- **Job:** carry one free-running front wheel of a light toy car and keep it on. The pin goes in from the inboard side, then the wheel is pushed on by hand.
- **Arm boss:** ABS, 12.3 mm long, with a running bore that widens evenly from 3.7 mm at its outboard end to 3.94 mm at its inboard end. Take that end as zero.
- **Wheel hub:** its inboard face stands at 12.5 mm and its outer face at 18.5 mm. The through-bore is 3.1 mm, and the wheel has an opening beyond it.
- **Load:** 10 N upward from a thumb on the car, acting over the hub, about 3 mm beyond the boss.
- **Motion:** about 300 rpm, dry, with little drag; occasional salt water.
- **Quantity:** 200,000 a year, two per car.

The pin turns in an ABS boss without grease, so I mould it in acetal, which slides well on ABS and makes a good spring.

The journal tapers from 3.74 mm under the head to 3.5 mm at the shoulder, 0.2 mm under its bore all along. A shoulder 12.7 mm from the head meets the hub, so the 12.3 mm boss has 0.4 mm of end play and is never clamped. Beyond the shoulder the pin drops to 3.0 mm, and two barbs snap out behind the hub with 0.15 mm to spare.

The slit begins 2.6 mm inside the hub, so the gap between boss and wheel is bridged by solid section. The prongs are 0.95 mm thick and bend 0.33 mm over 3.55 mm, a strain of about 4.4% at their rounded backs, which lie 0.56 mm from the neutral axis. Being short, they are the pin's weaker half, and need a test under the thumb load.

The head is 5.8 mm across and 2.2 mm thick. Two shallow pockets leave a bar across it.

The model, in CadQuery:

```python
"""Wheel pin. The head bears on z = 0, which lies 0.2 mm inboard of the boss's end when the end play is shared equally; z points outboard.
The wheel's hub sits between the shoulder and the barbs."""

import cadquery as cq

WHEEL_X = 27                        # the wheel's inboard face; this and BOSS_X, the boss's inboard end, are measured from the car's middle
RUN = 0.2
SLIT, PIN_BARB, PIN_BARB_W, PIN_BARB_L = 1.1, 0.38, 1.3, 1.2        # of a split pin
HUB_H = 6
BOSS_X = 14.5
PIN_HEAD_D, PIN_HEAD_H, PIN_JOURNAL_D, PIN_TIP_D = 5.8, 2.2, 3.5, 3


def round_z(*steps):
    """An upright round body, through (radius, z) steps."""
    profile = [(0, steps[0][1]), *steps, (0, steps[-1][1])]
    return cq.Workplane("XZ").polyline(profile).close().revolve(360, (0, 0, 0), (0, 1, 0))


def split_pin(steps, d, root, seat):
    """A pin turned through (radius, z) steps that ends in two prongs: they part at z = root, and their barbs bear at z = seat."""
    r, tip = d / 2, seat + PIN_BARB_L
    barbs = (
        round_z((r + PIN_BARB, seat), (r + PIN_BARB, seat + 0.3), (r - 0.05, tip))
        .intersect(cq.Workplane("XY").box(2 * d, PIN_BARB_W, 2 * tip))
    )
    slit = cq.Workplane("XZ").center(0, tip).slot2D(2 * (tip - root), SLIT, 90).extrude(d, both=True)
    return round_z(*steps, (r, seat + 0.6), (r - 0.05, tip)).union(barbs).cut(slit)


shoulder = WHEEL_X - BOSS_X + RUN
head = [(PIN_HEAD_D / 2 - 0.5, -PIN_HEAD_H), (PIN_HEAD_D / 2 - 0.05, -PIN_HEAD_H + 0.5), (PIN_HEAD_D / 2, 0)]
shank = [(PIN_JOURNAL_D / 2 + 0.12, 0), (PIN_JOURNAL_D / 2, shoulder), (PIN_TIP_D / 2, shoulder)]
recess = (
    cq.Workplane("XY", origin=(0, 0, -PIN_HEAD_H))
    .circle(1.8)
    .extrude(0.8)
    .cut(cq.Workplane("XY").box(4, 0.9, 3 * PIN_HEAD_H))
)

result = split_pin(head + shank, PIN_TIP_D, shoulder + HUB_H / 2 - 0.4, shoulder + HUB_H + 0.15).cut(recess)
```
